A roller conveyor stands on its own floor frame and docks against a robot's base. This is the frame's member at the docking end.

Sideways positions are from its middle, heights from the floor.
- A steel deck, 550 mm wide, is welded on top with its underside at 126 mm.
- Two frame rails, 60 mm high and flush with the deck's underside, are welded to the back at ±150 mm.
- Two levelling-foot bosses, 24 mm in diameter, enter from below at ±150 mm on the centre line. Their lower ends are at 24 mm.
- Two docking pins stand on the front face at ±200 mm, 96 mm up. Each has a 40 mm collar and a stub 12 mm in diameter and 4 mm long, to be welded in.
- End caps 3 mm thick close the ends, and nothing may stand out past the deck.
- Load: 750 N, possibly all on one foot.
- 100 frames a year.

The member has to offer flat faces on top, front and back, and depth for the levelling bosses. Rectangular steel tube, sawn to length and drilled, does this without folding.

The tube is 80 × 100 mm with a 4 mm wall. Its height fills the space between the deck and 26 mm above the floor, so the bosses show 2 mm for their weld. The wall equals the length of the pins' stubs, which end flush inside. Strength is not the issue: 750 N at a 150 mm lever gives about 3 MPa.

At 544 mm long, plus two 3 mm caps, the beam ends level with the 550 mm deck.

Two 12.2 mm holes in the front wall locate the pins by their stubs, and the collars square them against the face before welding. Two 24.5 mm holes in the bottom wall take the bosses, in line with the rails, so the rails' load goes straight down into the feet.

The model, in CadQuery:

```python
"""Conveyor frame foot."""

import cadquery as cq

BEAM_Z = 26
BEAM_WIDE = 80
BEAM_HIGH = 100
BEAM_WALL = 4
BEAM_MID = BEAM_Z + BEAM_HIGH / 2
FOOT_BOSS_D = 24
DOCK_FEET = (0, 150)
DOCK_Y = 200
DOCK_Z = 96
DOCK_STUB_D = 12
FRAME_FOOT_HALF = 272


def make_box_tube(wide, high, wall, long):
    """A stock rectangular tube along y, about its middle."""
    bore = cq.Workplane("XY").box(wide - 2 * wall, long, high - 2 * wall).edges("|Y").fillet(wall)
    return cq.Workplane("XY").box(wide, long, high).edges("|Y").fillet(2 * wall).cut(bore)


def make_floor_beam(half, feet):
    """A tube across the floor, with a hole in its underside for the boss of each levelling foot."""
    foot_holes = (
        cq.Workplane("XY", origin=(0, 0, -BEAM_HIGH / 2))
        .pushPoints([(feet[0], side * feet[1]) for side in (-1, 1)])
        .circle((FOOT_BOSS_D + 0.5) / 2)
        .extrude(BEAM_WALL)
    )
    return make_box_tube(BEAM_WIDE, BEAM_HIGH, BEAM_WALL, 2 * half).cut(foot_holes)


dock_holes = (
    cq.Workplane("YZ", origin=(-BEAM_WIDE / 2, 0, 0))
    .pushPoints([(side * DOCK_Y, DOCK_Z - BEAM_MID) for side in (-1, 1)])
    .circle((DOCK_STUB_D + 0.2) / 2)
    .extrude(BEAM_WALL)
)
foot = make_floor_beam(FRAME_FOOT_HALF, DOCK_FEET).cut(dock_holes)

result = foot
```
